A driver climbs onto our floor grinder over its left wheel and needs a step there. Please design the bar that frames and carries the tread.

Positions are x aft from the wheel axle, y left from the centreline and z up from the floor. At the front the bar is screwed up against the deck's underside, z 488, which has M8 threads at x −95, y 475 and 520; the deck ends at y 550. A steel plug 21.7 mm across and 85 long, drilled for the same screws, is welded into the bar's front end, so that they don't crush it. At the rear it joins a steel pad whose outer face is at y 560 and spans x 209 to 295, z 448 to 492. The wheel below reaches z 410 and y 610. The tread plate lies inside the bar and should reach about y 640. Nothing may stand out beyond y 700.

The load is 1,000 N anywhere on the tread, in wet grit. Sixty are needed a year.

One U-shaped bar can reach from the deck round the tread to the rear pad with no joint at the corners, where boots strike. It is S235 tube, 28 × 3 mm, bent twice to a radius of 60 mm in one plane.

The outer run lies at y 655. The bar hangs under the deck, so in the worst case the front leg takes the whole load alone, 135 mm beyond its outer screw: 1,000 × 135 = 135,000 Nmm. With the screw's holes taken out, the tube's section modulus there is about 780 mm³, so the stress is 173 MPa, against a yield of 235.

The centreline at z 474 puts the tube's top against the deck and leaves 50 mm above the tyre. The front leg runs in to y 455, past both threads, and has two 9 mm holes through it for the M8 screws; its 22 mm bore takes the plug. The rear leg ends square at y 560 for its weld. Powder coating follows welding.

The model, in CadQuery:

```python
"""Step tube.

Here y runs to the right, so the brief's y values are negative; z = 0 is the tube's centreline, 474 above the floor.
"""

import cadquery as cq

BODY_Y = 550
STEP_D, STEP_WALL, STEP_Y, STEP_FRONT, STEP_REAR, STEP_BEND = 28, 3, 655, -95, 235, 60

CLEAR = {3: 3.4, 4: 4.5, 5: 5.5, 6: 6.6, 8: 9, 10: 11, 12: 13.5, 16: 17.5}
STEP_BOLTS = [(STEP_FRONT, y) for y in (-520, -475)]
STEP_ENDS = (-455, -BODY_Y - 10)

path = (
    cq.Workplane("XY")
    .moveTo(STEP_FRONT, STEP_ENDS[0])
    .lineTo(STEP_FRONT, -STEP_Y + STEP_BEND)
    .tangentArcPoint((STEP_FRONT + STEP_BEND, -STEP_Y), relative=False)
    .lineTo(STEP_REAR - STEP_BEND, -STEP_Y)
    .tangentArcPoint((STEP_REAR, -STEP_Y + STEP_BEND), relative=False)
    .lineTo(STEP_REAR, STEP_ENDS[1])
)

step = (
    cq.Workplane("XZ", origin=(STEP_FRONT, STEP_ENDS[0], 0))
    .circle(STEP_D / 2)
    .circle(STEP_D / 2 - STEP_WALL)
    .sweep(path)
)

bolt_holes = (
    cq.Workplane("XY", origin=(0, 0, -STEP_D / 2))
    .pushPoints(STEP_BOLTS)
    .circle(CLEAR[8] / 2)
    .extrude(STEP_D)
)

result = step.cut(bolt_holes)
```
